Eight of these roll on the inside of each robot's rubber tracks, in pairs either side of the guide horns; that makes 480 a year.

From the track's middle plane: the horns reach out to 25.5 mm, the bearing occupies 29 to 49.6 mm, and the track ends at 65 mm. The axle stands 50 mm above the track's inner face. The bearing is a sealed double-row 3204 of stainless steel, 20 × 47 × 20.6 mm; its inner ring is fixed and its outer ring turns with your part.

One roller may briefly carry 2,000 N. Near a fire your part and its bearing can both warm up by 40 K, and must not come loose from each other. Grit, mud and water are normal.

The outer ring turns under a load of fixed direction, so with a loose fit it would creep and wear its seat. I make the seat 0.035 mm smaller than the ring. Aluminium outgrows the bearing's stainless steel by about 13 millionths per kelvin, so at nominal size the grip lasts to 0.035 / (47 × 0.000013) = 57 K. With a seat at the loose end of its tolerance, 0.014 mm larger, it lasts only to 34 K, and with a ring at its smallest, 0.011 mm under, only to 16 K. Both fall short of the 40 K asked; the circlip still holds the bearing in, but doesn't stop the ring from creeping. A tighter seat would hardly mend that: 0.042 mm under and held to ±0.006 mm, it would grip to (0.042 - 0.006 - 0.011) / (47 × 0.000013) = 41 K, with nothing to spare for the load. So the press fit alone won't do, and the drawing must also call for a high-strength retaining compound between ring and seat, rated to 150 °C and of a grade that cures on stainless steel and anodised aluminium. Both are degreased, and the roller is warmed by 80 K, so that the ring drops in without wiping the compound off. At 40 K the loosest pair would otherwise part by 47 × 0.000013 × 40 - 0.010 = 0.014 mm; holding it together pulls on the bond with about 5 MPa, and such a compound holds over 10 MPa. A worn bearing then comes out only with heat.

The roller is turned from 6061, 100 mm across and 27 mm wide, and hard-anodised against grit. It starts 27 mm from the track's middle, 1.5 mm clear of the horns. A 2 mm shoulder locates the bearing on that side, and a circlip groove holds it on the other.

Eight blind holes, 11 mm wide and 18 mm deep, take out some 37 g and leave 6 mm of wall round the bearing seat. The outer edge has a 5 mm radius, so that it doesn't cut into a twisted track.

The part in FreeCAD (millimetres):

```python
"""Roller. z runs outward along the axle from the roller's inner face, which lies 27 from the track's middle plane."""

import FreeCAD as App
import Part
from FreeCAD import Vector
from math import cos, radians, sin

EDGE_BREAK = 0.5
ROLLER_R = 50
ROLLER_HOLE = 11
WHEEL_BEARING = (20, 47, 20.6)
WHEEL_PRESS = 0.035  # retaining compound also bonds the bearing in, and holds it when heat ends the press fit
HUB_W = 27
BEARING_SEAT = 2


def ring(diameter, count, start=0):
    return [(diameter / 2 * cos(radians(start + 360 * i / count)), diameter / 2 * sin(radians(start + 360 * i / count))) for i in range(count)]


def rims(piece, diameter, *levels):
    """The circular edges of one diameter at these heights."""
    return [edge for edge in piece.Edges if isinstance(edge.Curve, Part.Circle) and round(2 * edge.Curve.Radius, 2) == diameter and round(edge.Curve.Center.z, 2) in levels]


def drilled(piece, places, diameter, depth):
    """Drills down from the outer face."""
    return piece.cut([Part.makeCylinder(diameter / 2, depth, Vector(x, y, HUB_W - depth)) for x, y in places])


def bearing_bore():
    """Corners of a wheel's bore from its outer face inward: circlip groove (DIN 472), seat and shoulder."""
    seat, clip = (WHEEL_BEARING[1] - WHEEL_PRESS) / 2, BEARING_SEAT + WHEEL_BEARING[2]
    return [(seat + 0.5, HUB_W), (seat, HUB_W - 0.5), (seat, clip + 1.85), (24.75, clip + 1.85), (24.75, clip), (seat, clip), (seat, BEARING_SEAT), (20.5, BEARING_SEAT), (20.5, 0)]


# half section (radius, z), with a 2 chamfer on the inner rim and a 5 fillet on the outer one
corners = [(ROLLER_R - 5, HUB_W), *bearing_bore(), (ROLLER_R - 2, 0), (ROLLER_R, 2), (ROLLER_R, HUB_W - 5)]
points = [Vector(x, 0, z) for x, z in corners]
middle = Vector(ROLLER_R - 5 + 5 * cos(radians(45)), 0, HUB_W - 5 + 5 * sin(radians(45)))
rounding = Part.Arc(points[-1], middle, points[0]).toShape()
profile = Part.Face(Part.Wire([*Part.makePolygon(points).Edges, rounding]))

roller = profile.revolve(Vector(0, 0, 0), Vector(0, 0, 1), 360)
roller = drilled(roller, ring(70, 8, 22.5), ROLLER_HOLE, 18)
roller = roller.makeChamfer(EDGE_BREAK, rims(roller, ROLLER_HOLE, HUB_W))

result = roller
Part.show(result)
```
